A welding gantry's beam stands on two steel columns. The boom it carries pulls each column forward, with up to 3 kN m at the floor. This part stiffens the joint between column and foot.

- Datum: the column's front face, at the top of the foot plate.
- The column is a 200 mm square tube. The foot plate is 25 mm thick and 470 mm wide, and runs 700 mm forward.
- Two per column, upright, their middles 65 mm to each side of the column's centre line.
- A weld bead already runs round the column's foot.
- An anchor bolt stands 640 mm forward on the centre line. Levelling screws stand 560 mm forward, 110 mm to each side, and need a spanner.
- Indoor workshop.
- 40 a year.

Left alone, the foot plate would flex between column and anchor: 3 kN m x 640 / 3EI is about 5 mrad, far too much under a tall machine. An upright triangle on each side takes over that bending.

It reaches 500 mm forward, which leaves 60 mm to the levelling screws' centres, and 230 mm up the tube. Over 500 mm the moment becomes 6 kN at the toes, or 3 kN each, which is light work for 12 mm plate.

The inner corner is cut back by 15 mm so that the plate passes over the existing weld bead. Both tips end in 25 mm blunt edges, since a sharp point would burn away in welding.

It is S235, a structural plate that welds readily, and laser-cut flat. The outline needs no machining, and no tool has to be paid for at 40 a year.

The model, in build123d:

```python
"""Foot gusset."""

from functools import cache
from build123d import *

RIGHT, BACK, UP = Vector(1, 0, 0), Vector(0, 1, 0), Vector(0, 0, 1)


def span(size, middle=0):
    """The two ends of a size about its middle."""
    return (middle - size / 2, middle + size / 2)


FOOT_GUSSET_L = 500
FOOT_GUSSET_H = 230
FOOT_GUSSET_T = 12


def sweep_along(axis, sketch, ends, mode=Mode.ADD):
    """Extrudes a sketch between two ends on an axis; it is drawn in the other two coordinates."""
    plane, way = {"X": (Plane.YZ, RIGHT), "Y": (Plane.XZ, BACK), "Z": (Plane.XY, UP)}[axis]
    extrude(Pos(way * ends[0]) * (plane * sketch), ends[1] - ends[0], dir=way, mode=mode)


def outline(corners):
    """A polygon; a third number rounds that corner."""
    with BuildSketch() as sketch:
        Polygon(*[c[:2] for c in corners], align=None)
        for x, y, radius in (c for c in corners if len(c) == 3):
            fillet(sketch.vertices().sort_by_distance((x, y, 0))[0], radius)
    return sketch.sketch


def plate(axis, corners, ends, mode=Mode.ADD):
    sweep_along(axis, outline(corners), ends, mode)


@cache
def make_foot_gusset():
    with BuildPart() as gusset:
        plate("X", [(0, 15), (0, FOOT_GUSSET_H), (-25, FOOT_GUSSET_H), (-FOOT_GUSSET_L, 25), (-FOOT_GUSSET_L, 0), (-15, 0)], span(FOOT_GUSSET_T))
    return gusset.part


result = make_foot_gusset()
```
